Please design the bearing carrier for a small, fast shaft in a robot's wrist. The shaft has a bevel gear on its inner end and drives a strain wave reducer with its outer end, at up to 4,500 rpm. It should go into the wrist as one tested unit.

All distances are from the wrist centre, outward along the shaft. The wrist head has a 30 mm H6 bore from 5 to 38 mm, then a flat face with four M3 threads on a 40 mm circle, inside a room 52 mm across. Two flanged ball bearings, 8 × 16 × 5 mm with an 18 × 1.1 mm flange, carry the shaft. Their flanges face outward, with outer faces at 25 and 44.5 mm. The reducer's hub starts at 46 mm.

At the motor's peak the gear pushes sideways with about 95 N at 10.5 mm. The room holds grease. Volume: 600 a year.

The gear overhangs its nearer bearing by 17 mm, and the bearing centres are 14.5 mm apart. That bearing therefore takes 95 × 31.5/14.5 = 206 N at the peak, little for its size. What matters is that both bearings and the head's bore share one axis, or the gears run rough.

So the carrier is a turned sleeve with one straight bore through it, 15.99 mm for a light press, and the pilot is turned in the same chucking. The pilot is 29.99 mm and reaches 12 mm into the head.

The ends lie at 26.1 and 43.4 mm, exactly between the two bearing flanges, so the flanges locate the shaft both ways and no internal shoulder is needed. A 50 mm flange, 4 mm thick, takes the four M3 screws. Outside it a 22 mm neck supports the outer bearing.

Aluminium 7075-T6 is light at the end of the arm, cuts cleanly, and needs no finish in grease.

The part in CadQuery (millimetres):

```python
"""Bevel cartridge."""

import cadquery as cq

CLOSE_FIT = 0.01  # play of the H6/h5 pilots that centre a wave generator in its circular spline
SMALL_PRESS = 0.01
CLEAR = {3: 3.4}

INNER_BEARING = 25
CARTRIDGE_BOLTS = 40
BEARING_RIM = 1.1
J6_BEARINGS_END = 44.5

start, end = INNER_BEARING + BEARING_RIM, J6_BEARINGS_END - BEARING_RIM
pilot, flange, nose = (30 - CLOSE_FIT) / 2, 50 / 2, 22 / 2
bore = (16 - SMALL_PRESS) / 2
edge = 0.3

# Points (radius, z) along the outside and back down the bore, with the outer corners chamfered
contour = [
    (pilot - edge, start),
    (pilot, start + edge),
    (pilot, 38),
    (flange - edge, 38),
    (flange, 38 + edge),
    (flange, 42 - edge),
    (flange - edge, 42),
    (nose, 42),
    (nose, end - edge),
    (nose - edge, end),
    (bore + edge, end),
    (bore, end - edge),
    (bore, start + edge),
    (bore + edge, start),
]

screws = (
    cq.Workplane("XY", origin=(0, 0, 38))
    .polarArray(CARTRIDGE_BOLTS / 2, 45, 360, 4)
    .circle(CLEAR[3] / 2)
    .extrude(42 - 38)
)

result = (
    cq.Workplane("XZ")
    .polyline(contour)
    .close()
    .revolve(360, (0, 0, 0), (0, 1, 0))
    .cut(screws)
)
```
